One crank at a robot's shoulder drives its forearm, and this link joins the two. Datum is the lower pin, with z toward the upper pin, 1,220 mm away.

Both pins sit in forks with an 80 mm gap. Each carries two tapered roller bearings, 80 mm outside and 46 over their outer faces, with 85 x 8 lip seals outside them. The link pulls 30 kN when the arm holds its load at full stretch, and up to 150 kN at the motor's peak torque.

At that stretch a hub of 218 mm radius comes alongside. Its axis is 105 in front of the pin line at z = 489. A slot 76 wide lets the link in, but at the slot's ends, z = 355 and 623, the hub still reaches 67 behind the pin line. Greased from outside, dusty air, 300 a year.

A straight link would run into the hub, so this one bows backward. The front edge of its shank stays 90 mm behind the pin line, which clears the hub's 67 by 23.

The bow costs strength, because the pull now bends the shank with a lever of 157 mm. I make it 135 mm deep and 64 wide, with 18 mm flanges and a 20 mm web. At 150 kN, bending gives about 166 MPa and tension 35, so 200 in all along the straight. The bends toward the eyes are worse. There the section is only 114 deep, with flanges of 15 and 13, and the lever is still 130: bending gives 195, the curve lifts that to 220 at the front edge, and tension adds 40, so 260 in all. Ductile iron with a yield of 320 MPa carries that, but only by a factor of 1.2; grey iron is too brittle for a bent link under shock.

Sand casting gives the curve and the drafted pockets in one go. A solid bridge is left between the pockets at mid-length.

The eyes are faced to 70 mm, 5 clear of each fork cheek, and bored from both sides for bearings and seals. An M6 grease nipple at each end feeds between the bearings.

The model, in build123d:

```python
"""Rear link."""

import math
from collections import namedtuple
from functools import cache
from build123d import *

LOWER_ARM, FOREARM = 1220, 1300
TAIL = (-500, -25)  # crank pin from the shoulder, and tail pin from the elbow
REAR_LEVER_ANGLE = 150
FRONT_LEVER_ANGLE = 25
DRAFT = 1.2
STOCK = 4  # machining stock on castings
GRIP = 0.03
LEAD = 1  # lead-in chamfer
FAR = (0, 1, 0)


def polar(r, angle, about=(0, 0)):
    return about[0] + r * math.cos(math.radians(angle)), about[1] + r * math.sin(math.radians(angle))


def ring(count, r, start=0, about=(0, 0)):
    return [polar(r, start + 360 * k / count, about) for k in range(count)]


def across(points):
    return [(x, s * y) for x, y in points for s in (-1, 1)]


CENTRE = [(0, 0)]
Thread = namedtuple("Thread", "pitch core clear head key sink")
M = {3: Thread(0.5, 2.5, 3.4, 5.5, 2.5, 6.5), 4: Thread(0.7, 3.3, 4.5, 7, 3, 8), 6: Thread(1, 5, 6.6, 10, 5, 11), 8: Thread(1.25, 6.8, 9, 13, 6, 15),
     10: Thread(1.5, 8.5, 11, 16, 8, 18), 12: Thread(1.75, 10.2, 13.5, 18, 10, 20), 16: Thread(2, 14, 17.5, 24, 14, 26), 20: Thread(2.5, 17.5, 22, 30, 17, 33),
     24: Thread(3, 21, 26, 36, 19, 40)}
EYE_R, EYE_W, CONES = 55, 70, 46  # CONES: over the back faces of an eye's two cones
Pin = namedtuple("Pin", "bearing seal rib_d flange screws length")  # lip seals to ISO 6194
LINK_PIN = Pin((40, 68, 19), (50, 72, 8), 61, 100, ring(4, 38, 45), 124)  # levelling rods: tapered roller bearings 32008
DRIVE_PIN = Pin((50, 80, 20), (60, 85, 8), 73, 104, ring(4, 42, 45), 144)  # rear link, in double shear: tapered roller bearings 32010
BIG_BEARING = (70, 100, 20)
SEAL_ROOM, INNER_SEAL, INNER_SEAL_ROOM = 14, (70, 90, 7), 12
PIVOT_WAY, NIPPLE_THREAD = 3, 7  # M6 nipples with a taper thread
NOSE_NIPPLE = 80
LINK_NIPPLES = (270, 90)
BIG_SEAT = SEAL_ROOM + BIG_BEARING[2]
ELBOW_HALF, WRIST_HALF = 100, 70  # forearm bosses
FOREARM_SIDE = [(*TAIL, 66), (-265, -188, -200), (-172, -42, -58), (0, -22, 100), (48, -40, 116), (312, -68, -142), (1120, 322, 400), (FOREARM, 0, 77), (1150, 472, -400), (235, -12, 300), (-88, 114, 180), (-570, 362, -300)]
REAR_LINK_SIDE = [(0, 0, EYE_R + 5), (110, 300, -200), (110, LOWER_ARM - 300, -200), (0, LOWER_ARM, EYE_R + 5), (-25, LOWER_ARM - 315, 200), (-25, 315, 200)]
TOOLING_D, TOOLING = 7, {  # holes by which the castings are held and located for machining
    "turntable": [(-105, 900), (-120, 1270), (110, 1270)], "lower arm": [(216, 160), (100, 1030)], "crank": [(-200, -128), (36, 228)],
    "forearm": [(-330, 176), (250, 298), (700, 186)],
    "rear link": [(-157, z) for z in (330, 890)], "upper rod": [(x, 0) for x in (150, 1150)], "triangle": [polar(400, FRONT_LEVER_ANGLE), polar(380, REAR_LEVER_ANGLE), (0, -112)],
    "wrist": [(120, -70), (120, 55), (378, -48)], "lever": [(200, 100), (425, 205)], "carriage": [(-240, 0), *across([(-180, 228)])]}


def side(y):
    """Sketch plane at y, drawn in (x, z)."""
    return Plane.XZ.offset(-y)


def facing(at, angle, y=0):
    """Plane through (x, z) whose normal lies at that angle in the side view; its x runs along y."""
    nx, nz = polar(1, angle)
    return Plane((at[0], y, at[1]), x_dir=FAR, z_dir=(nx, 0, nz))


def corners(points):
    """The circles in the corners of an anticlockwise polygon of (x, y, radius)."""
    circles = []
    for before, (x, y, r), after in zip(points[-1:] + points[:-1], points, points[1:] + points[:1]):
        a, b = (Vector(before[:2]) - Vector(x, y)).normalized(), (Vector(after[:2]) - Vector(x, y)).normalized()
        centre = Vector(x, y) + (a + b) * (r / abs(a.cross(b).Z))
        circles.append((centre.X, centre.Y, math.copysign(r, b.cross(a).Z)))
    return circles


def tangent(a, b):
    """The angle of the outward normal of a belt that runs from circle a to circle b."""
    return math.degrees(math.atan2(b[1] - a[1], b[0] - a[0]) - math.acos((a[2] - b[2]) / math.dist(a[:2], b[:2])))


def outline(circles, inset=0):
    """The face inside a belt that runs anticlockwise round circles (x, y, r), drawn in by inset."""
    circles = [(x, y, r and r - inset) for x, y, r in circles]
    if len(circles) == 1:
        return Face(Wire.make_circle(circles[0][2], Plane((*circles[0][:2], 0))))
    pairs = list(zip(circles, circles[1:] + circles[:1]))
    normals = [tangent(a, b) for a, b in pairs]
    edges = []
    for (a, b), arrive, leave in zip(pairs, normals[-1:] + normals[:-1], normals):
        turn = (leave - arrive) % 360 if a[2] > 0 else -((arrive - leave) % 360)
        if a[2]:
            edges.append(Edge.make_three_point_arc(*(polar(a[2], arrive + turn * k / 2, a) for k in range(3))))
        edges.append(Edge.make_line(polar(a[2], leave, a), polar(b[2], leave, b)))
    return Face(Wire(edges))


def slab(circles, y0, y1, parting=0, edge=0, inset=0, within=None):
    """A side outline from y0 to y1, drafted away from the parting, trimmed to a second view, with both rims rounded."""
    widest = min(max(parting, y0), y1)
    wires = [(side(y) * outline(circles, inset + abs(y - widest) * math.tan(math.radians(DRAFT)))).outer_wire() for y in sorted({y0, widest, y1})]
    solid = Solid.make_loft(wires, ruled=True)
    if within:
        solid = (solid & within).solids()[0]
    flanks = {e for f in solid.faces() if abs(f.normal_at().Y) > 0.5 for e in f.edges()}
    rims = [e for f in solid.faces() if abs(f.normal_at().Y) < 0.5 for e in f.edges() if e in flanks]
    return solid.fillet(edge, rims) if edge else solid


def boss(at, r, y0, y1, parting=0, edge=0):
    return slab([(*at, r)], y0, y1, parting, edge)


def turned(profile, plane=Plane.XY, mode=Mode.ADD):
    """Revolves a profile of (radius, height) about the plane's normal."""
    section = Face(Wire.make_polygon([plane.from_local_coords((r, 0, z)) for r, z in profile]))
    revolve(section, Axis(plane.origin, plane.z_dir), mode=mode)


def rounds(plane, points, d, length, mode=Mode.ADD):
    """Cylinders from a plane; a negative length runs against its normal."""
    add([Solid.make_cylinder(d / 2, abs(length), Plane(plane.from_local_coords(p), z_dir=plane.z_dir * length)) for p in points], mode=mode)


def drill(plane, points, d, depth):
    rounds(plane, points, d, depth, Mode.SUBTRACT)


def stepped(plane, points, way, steps):
    """Cutters for holes whose wall runs through (diameter, depth); a negative way runs against the plane's normal."""
    profile, mouths = [(0, steps[0][1]), *steps, (0, steps[-1][1])], [Plane(plane.from_local_coords(p), z_dir=plane.z_dir * way) for p in points]
    return [Solid.revolve(Face(Wire.make_polygon([at.from_local_coords((d / 2, 0, z)) for d, z in profile])), 360, Axis(at.origin, at.z_dir)) for at in mouths]


def core_depth(size, depth):
    return depth + math.copysign(math.ceil(3 * M[size].pitch), depth)


def way_start(depth):
    """The tap drill goes most of a long way, and the thin drill the rest."""
    return max(core_depth(6, NIPPLE_THREAD), depth - 8 * PIVOT_WAY)


def nipple_holes(piece):
    """Thread and way for each nipple of a piece's pivots."""
    core = M[6].core
    mouth, cone = [(6, -1), (6, NIPPLE_THREAD), (core, NIPPLE_THREAD)], 0.3 * (core - PIVOT_WAY)
    add([cutter for face, depth in NIPPLES[piece]
         for cutter in stepped(face, CENTRE, -1, [*mouth, (core, way_start(depth)), (PIVOT_WAY, way_start(depth) + cone), (PIVOT_WAY, depth)])], mode=Mode.SUBTRACT)


def nipple_face(circle, angle, y=0):
    """Where a nipple stands on a circle (x, z, r) of a side outline."""
    return facing(polar(circle[2] - abs(y) * math.tan(math.radians(DRAFT)), angle, circle), angle, y)


ELBOW_NIPPLE = tangent(*FOREARM_SIDE[2:4])  # on the straight behind the elbow
ELBOW_FEED_R = FOREARM_SIDE[3][2] + Vector(FOREARM_SIDE[3][:2]).dot(Vector(polar(1, ELBOW_NIPPLE)))
ELBOW_FEED_Y, NOSE_FEED_Y = (half - BIG_SEAT - (INNER_SEAL_ROOM - INNER_SEAL[2]) / 2 for half in (ELBOW_HALF, WRIST_HALF))
NIPPLES = {  # face, and depth of the way
    "Rear link": [(nipple_face(circle, angle), 25) for circle, angle in zip(REAR_LINK_SIDE[::3], LINK_NIPPLES)],
    "Upper rod": [(nipple_face((x, 0, EYE_R + 1), 90), 27) for x in (0, FOREARM)],
    "Rod eye": [(nipple_face((0, 0, EYE_R), 180), 26)],
    "Forearm": [(nipple_face(circle, angle, way * y), depth) for way in (-1, 1)
                for circle, angle, y, depth in (((0, 0, ELBOW_FEED_R), ELBOW_NIPPLE, ELBOW_FEED_Y, 67), (FOREARM_SIDE[7], NOSE_NIPPLE, NOSE_FEED_Y, 33))]}


def bearing_seat(plane, at, seal, d, depth):
    """A bearing's seat behind a wider one, on whose shoulder the seal stops."""
    wide, step = seal[1], seal[2] + LEAD
    add(stepped(plane, [at], depth, [(wide + 2 * LEAD, 0), (wide, LEAD), (wide, step), (d + 2 * LEAD, step), (d, step + LEAD), (d, abs(depth))]), mode=Mode.SUBTRACT)


def eye_bore(at, plane=side(0), pin=LINK_PIN):
    """Seats for two bearings and two seals, with a rib between them."""
    for way in (-1, 1):
        drill(plane.offset(way * EYE_W / 2), [at], 2 * EYE_R + 10, way * STOCK)
        bearing_seat(plane.offset(way * EYE_W / 2), at, pin.seal, pin.bearing[1] - GRIP, -way * ((EYE_W - CONES) / 2 + pin.bearing[2]))
    drill(plane.offset(-EYE_W / 2), [at], pin.rib_d, EYE_W)


def pockets(circles, web, middle=0):
    """A drafted pocket in each flank, which leaves a web."""
    add([slab(circles, middle + web / 2, middle + 70, middle + 70, 6), slab(circles, middle - 70, middle - web / 2, middle - 70, 6)], mode=Mode.SUBTRACT)


def cast_eyes(points, pin=LINK_PIN):
    """Eye bosses with their stock, and a cast hole that draws to both sides."""
    half, r = EYE_W / 2 + STOCK, pin.rib_d / 2 - STOCK
    for at in points:
        add(boss(at, pin.bearing[1] / 2 + 15, -half, half))
        turned([(0, -half), (r + 3, -half), (r, 0), (r + 3, half), (0, half)], Plane((at[0], 0, at[1]), z_dir=FAR), Mode.SUBTRACT)


@cache
def rear_link_casting():
    low = [(-108, 588, 14), (-207, 588, 14), (-207, 250, 180), (-92, 72, 14), (-28, 112, 14), (-108, 250, 215)]
    with BuildPart() as link:
        add(slab(REAR_LINK_SIDE, -32, 32, edge=6))
        pockets(corners(low), 20)
        pockets(corners([(x, LOWER_ARM - z, r) for x, z, r in reversed(low)]), 20)
        cast_eyes([(0, 0), (0, LOWER_ARM)], DRIVE_PIN)
    return link.part


with BuildPart() as link:
    add(rear_link_casting())
    eye_bore((0, 0), pin=DRIVE_PIN)
    eye_bore((0, LOWER_ARM), pin=DRIVE_PIN)
    drill(side(300), TOOLING["rear link"], TOOLING_D, 600)
    nipple_holes("Rear link")

result = link.part
```
